A robot's cables and air enter its cast base through a bolted steel plate at the rear. Please design the seal under that plate.

Measure from the centre of the opening. The plate is flat, 232 mm wide and 150 high, with 6 mm corners. The opening in the casting is 196 by 112 mm, and the face round it is milled. Six M5 screws pass through at x = -106, 0 and 106 mm, y = -65 and 65 mm. The tightened plate should stand 1.2 mm off the casting.

The joint must keep out dust and splashes to IP54, indoors, and may meet reducer grease. The plate comes off whenever the backup cell behind it is changed. We need 500 a year.

Grease and repeated opening rule out a bead of sealant, so this is a loose flat gasket in NBR, which withstands grease. It is cut from sheet on a steel-rule die: the outline, the window and the holes in one stroke.

The sheet is 1.5 mm thick. Closed to 1.2 mm it is squeezed by 20 percent, enough to follow a milled face without pushing the rubber out.

The outside follows the plate and the window follows the opening, which leaves a band 18 mm wide at the sides and 19 above and below. The six holes are 5.5 mm, so the screws pass freely and hold the gasket in place while the plate is offered up. The narrowest strip, between a middle hole and the window, is still 6.25 mm wide.

The part in CadQuery (millimetres):

```python
"""Panel gasket, flat in XY with y upward. The origin lies 88 mm (PANEL_Z) below the centre of the opening."""

import cadquery as cq

CLEAR = {3: 3.4, 4: 4.5, 5: 5.5, 6: 6.6, 8: 9, 10: 11, 16: 18}


def grid(us, vs):
    return [(u, v) for u in us for v in vs]


PANEL_Z, PANEL_WINDOW = 88, (196, 112)
PANEL_SPOTS = grid((-106, 0, 106), (PANEL_Z - 65, PANEL_Z + 65))
GASKET_T = 1.5
PANEL_W = 232
PANEL_H = 150
CORNER_R = 6


def plate(width, height):
    """A gasket-thick plate with rounded corners, centred on the opening."""
    return (
        cq.Workplane("XY", origin=(0, PANEL_Z, 0))
        .rect(width, height)
        .extrude(GASKET_T)
        .edges("|Z")
        .fillet(CORNER_R)
    )


holes = cq.Workplane("XY").pushPoints(PANEL_SPOTS).circle(CLEAR[5] / 2).extrude(GASKET_T)

result = plate(PANEL_W, PANEL_H).cut(plate(*PANEL_WINDOW)).cut(holes)
```
